A tube that carries a drum's motor must be held against rotation at its tail, yet be free to tilt slightly as the robot's arms bend. This part joins it to the fixed spindle. Count forward from the face of the drum bearing's inner ring. The spindle is 20 mm across, with 17 mm flats from 15 to 22 mm, and its M16 nut bears at 23 mm; that nut also has to clamp the inner ring. A circlip leaves only 36 mm of diameter near the bearing. The tube's bore is 52.1 mm; it ends at 12 mm and has two opposite 7.2 mm holes at 18.5 mm for M4 cap heads. Peak torque is 13.4 N m, in sealed, dry air. We need 200 a year.

Holding torque while allowing tilt is solved by a narrow land and two pivots. The land is 52.04 mm across and only 1.5 mm wide, so it centres the tube. The rim ahead of it is 51.2 mm, which gives the tube room to rock.

Two M4 cap screws stand in flat seats with their heads in the tube's holes. Each head takes 13.4 / (2 x 0.027) = 250 N. The screws reach 8 mm into the flange, toward the bore.

A slot 17.04 mm wide and 7 mm deep fits the spindle's flats and passes the torque on. Behind the rim a neck of 26 mm diameter reaches back through the circlip to the inner ring, so one nut clamps flange and bearing together. All this is round work: 6061, turned and bored, with the slot and seats milled, and black anodised.

CAD program (FreeCAD, mm):

```python
"""Spindle flange. z runs rearward from the drum's middle; the inner ring's face, from which the brief counts forward, is at z = 302."""

import FreeCAD as App
import Part
from FreeCAD import Vector

PITCH = {2: 0.4, 2.5: 0.45, 3: 0.5, 4: 0.7, 5: 0.8, 6: 1}
BEARING_Z = 302
CARRIER_TO = 290
FLANGE_R = 26.02
PIVOT_Z, PIVOT_SEAT_R, PIVOT_HOLE, PIVOT_SCREW_L, CROWN_R = 283.5, 23.8, 7.2, 8, 25.6
SPINDLE_FLATS = 17
NUT_Z = 271
SPINDLE_FLANGE_OUTSIDE = [(CROWN_R - 0.5, 279), (CROWN_R, 279.5), (CROWN_R, 286.5), (FLANGE_R, 287.5), (FLANGE_R, 289), (CROWN_R, CARRIER_TO),
                          (13, CARRIER_TO), (13, BEARING_Z)]
SPINDLE_FLANGE_INSIDE = [(8.2, 279), (8.2, 285.5), (10.02, 285.5), (10.02, 301.5), (10.52, BEARING_Z)]


def radial(r, z, count=4, start=0):
    return [App.Placement(Vector(0, 0, 0), App.Rotation(Vector(0, 0, 1), start + k * 360 / count))
            * App.Placement(Vector(r, 0, z), App.Rotation(Vector(0, 1, 0), 90)) for k in range(count)]


def lifted(places, z):
    return [place * App.Placement(Vector(0, 0, z), App.Rotation()) for place in places]


def section(outside, inside):
    """The half section of a turned piece, from (radius, z) lists."""
    points = [Vector(r, 0, z) for r, z in [*outside, *reversed(inside)]]
    return Part.Face(Part.makePolygon(points + points[:1]))


def drilled(shape, places, d, depth):
    hole = Part.makeCylinder(d / 2, depth, Vector(0, 0, -depth))
    return shape.cut([hole.transformed(place.toMatrix()) for place in places])


def tapped(shape, places, d, screw_depth):
    """A blind thread that runs 1.5 pitches past the screw, in a hole that runs as far past the tap."""
    run_out = 1.5 * PITCH[d] + 0.05
    shape = drilled(shape, places, d, screw_depth + run_out)
    return drilled(shape, places, d - PITCH[d], screw_depth + 2 * run_out)


PIVOT_SEATS = radial(PIVOT_SEAT_R, PIVOT_Z, 2, 90)

part = section(SPINDLE_FLANGE_OUTSIDE, SPINDLE_FLANGE_INSIDE).revolve(Vector(0, 0, 0), Vector(0, 0, 1), 360)

width, length = SPINDLE_FLATS + 0.04, 21
flats = Part.makeBox(width, length, 7, Vector(-width / 2, -length / 2, NUT_Z + 8))
flats = flats.makeFillet(3.5, [e for e in flats.Edges if e.BoundBox.ZLength > 6])
part = part.cut(flats)

part = drilled(part, lifted(PIVOT_SEATS, 3), PIVOT_HOLE, 3)
part = tapped(part, PIVOT_SEATS, 4, PIVOT_SCREW_L)

result = part
Part.show(result)
```
